Where a conveyor's bend runs out into a short straight, a cross bar ties the two side walls and carries three plastic belt supports.

- Wall faces: 172.3 mm either side of the centre plane. The joint is permanent and must have no exposed thread.
- Supports: 12 mm wide, at 0 and ±130 mm. Each rests 7 mm above the bar's axis and has a toe that passes 7.4 mm below it.
- To hook or free them, cleaners turn the supports about the curve's centre by 15.4 mm of travel. The bar lies 50 mm outside the arc, so there they also swing sideways, by up to 1.5 mm.
- Two upright posts, 10 mm thick with 20 mm round saddles, stand on the bar's ends.
- Load: a 12 kg pack in the middle.
- Wet, washed at 60 °C. Quantity: 120 a year.

The saddles call for a 20 mm round bar and the hooks for 14 mm necks, so the open question is how wide the necks should be. A close groove of 12.4 mm would leave 0.2 mm each side and jam the supports as they swing. I make the grooves 16 mm wide. The 2 mm each side covers the 1.5 mm swing.

The necks are also the weakest sections. With 118 N in the middle of 344.6 mm, the bending moment is 10.2 N m, which gives 38 MPa on a 14 mm neck. That is low for stainless 304.

The bar is turned from solid stock, faced to 344.6 mm and chamfered by 1 mm. Its ends are left plain and welded to the walls, so there is no thread to trap dirt.

The part in CadQuery (millimetres):

```python
"""Lead spacer. It is drawn along z, which runs across the conveyor from the centre plane."""

import cadquery as cq

HALF_W = 175  # centre line to the outer face of a side
SHEET_T = 2.7
SPACER_D, SPACER_LEN, SPACER_CHAMFER = 20, 2 * (HALF_W - SHEET_T), 1
NECK_D = 14  # diameter left in the grooves that seat the belt supports
LEAD_GROOVE_W = 16  # a track's straight ends swing aside as it is slid round the curve
STRIP_YS = (-130, 0, 130)

diameter = SPACER_D
length = SPACER_LEN
grooves = STRIP_YS
groove_w = LEAD_GROOVE_W

bar = (
    cq.Workplane("XY")
    .circle(diameter / 2)
    .extrude(length / 2, both=True)
    .edges("%CIRCLE")
    .chamfer(SPACER_CHAMFER)
)
for z in grooves:
    groove = (
        cq.Workplane("XY", origin=(0, 0, z - groove_w / 2))
        .circle(diameter)
        .circle(NECK_D / 2)
        .extrude(groove_w)
    )
    bar = bar.cut(groove)

result = bar
```
